- Keeps a slip ring's wire tube from turning, above the drive board of a robot joint, and anchors the cable that arrives there.
- Datum: the tube's axis; z = 0 on top of the board's standoffs.
- Standoffs: two, tapped M2.5, 22.5 mm from the axis at 45° and 135° from x.
- Tube: 7.94 mm across, with two flats 7 mm apart facing ±x, from z = −1 to 2. It must be free to shift a little, as the slip ring has its own bearings.
- Up to 18 thin leads come out of the tube's end. They must be able to pass the bracket sideways.
- The cable lies along x at about y = 9, held by a tie of 2.5 × 1 mm.
- Brake solenoid: 11 mm across, upright at x = 0, y = 18, with its top at z = 3.5. Bracket and tie must clear it.
- Loads: the slip ring's slight friction, and tugs on the cable.
- 4,800 a year, indoors, under a cover.

A flat plate does all of this, so it is laser cut from 1.52 mm 5052 sheet with no bends. That is thin enough to lie within the 3 mm of flats.

The hole follows the tube's shape, 8.24 mm across and 7.2 between its flats. The 0.1 mm of play on each flat lets the tube float on the slip ring's bearings but stops it from turning. A 2 mm slot opens the hole toward −y, so the leads slip out one by one.

Two arms 6.5 mm wide run to the standoffs, which leaves 1.8 mm of metal round each screw hole. The corner between the arms is filled out to y = 10.25, which leaves 2.25 mm to the solenoid for the tie to pass. A slot of 3.2 × 1.5 mm there takes the tie and leaves a bar 2.5 mm wide at y = 9, so a tug on the cable goes into the standoffs and not into its plug.

The model, in CadQuery:

```python
"""Slip ring bracket. The lead tube floats between its flats, and the arriving bus is tied to its bar."""

import cadquery as cq

CLEARANCES = {2.5: 2.9, 3: 3.4, 4: 4.5, 5: 5.5, 6: 6.6}
PLATE_T = 1.52
TIE_SLOT_L, TIE_SLOT_W = 3.2, 1.5  # for a cable tie of 2.5 x 1
POST_CIRCLE = 45
LEAD_TUBE_D = 7.938
LEAD_TUBE_FLATS = 7
TIE_BAR_AT, TIE_BAR_W = 9, 2.5  # on the slip ring's bracket

bracket = cq.Workplane("XY").circle(LEAD_TUBE_D / 2 + 2.6).extrude(PLATE_T)
arm = (
    cq.Workplane("XY")
    .center(POST_CIRCLE / 4, 0)
    .slot2D(POST_CIRCLE / 2 + 6.5, 6.5)
    .extrude(PLATE_T)
)
for angle in (45, 135):
    bracket = bracket.union(arm.rotate((0, 0, 0), (0, 0, 1), angle))

edge = TIE_BAR_AT + TIE_BAR_W / 2
bracket = bracket.union(
    cq.Workplane("XY").polyline([(0, 0), (edge, edge), (-edge, edge)]).close().extrude(PLATE_T)
)

post_holes = (
    cq.Workplane("XY")
    .polarArray(POST_CIRCLE / 2, 45, 90, 2)
    .circle(CLEARANCES[2.5] / 2)
    .extrude(PLATE_T)
)
tie_slot = (
    cq.Workplane("XY")
    .center(0, TIE_BAR_AT - (TIE_BAR_W + TIE_SLOT_W) / 2)
    .rect(TIE_SLOT_L, TIE_SLOT_W)
    .extrude(PLATE_T)
    .edges("|Z")
    .fillet(0.3)
)
lead_slot = (  # lets the leads out
    cq.Workplane("XY").center(0, -LEAD_TUBE_D / 2).rect(2, LEAD_TUBE_D).extrude(PLATE_T)
)
lead_tube = (
    cq.Workplane("XY")
    .circle(LEAD_TUBE_D / 2 + 0.15)
    .extrude(PLATE_T)
    .intersect(
        cq.Workplane("XY").rect(LEAD_TUBE_FLATS + 0.2, 2 * LEAD_TUBE_D).extrude(PLATE_T)
    )
)

result = bracket.cut(post_holes).cut(tie_slot).cut(lead_slot).cut(lead_tube)
```
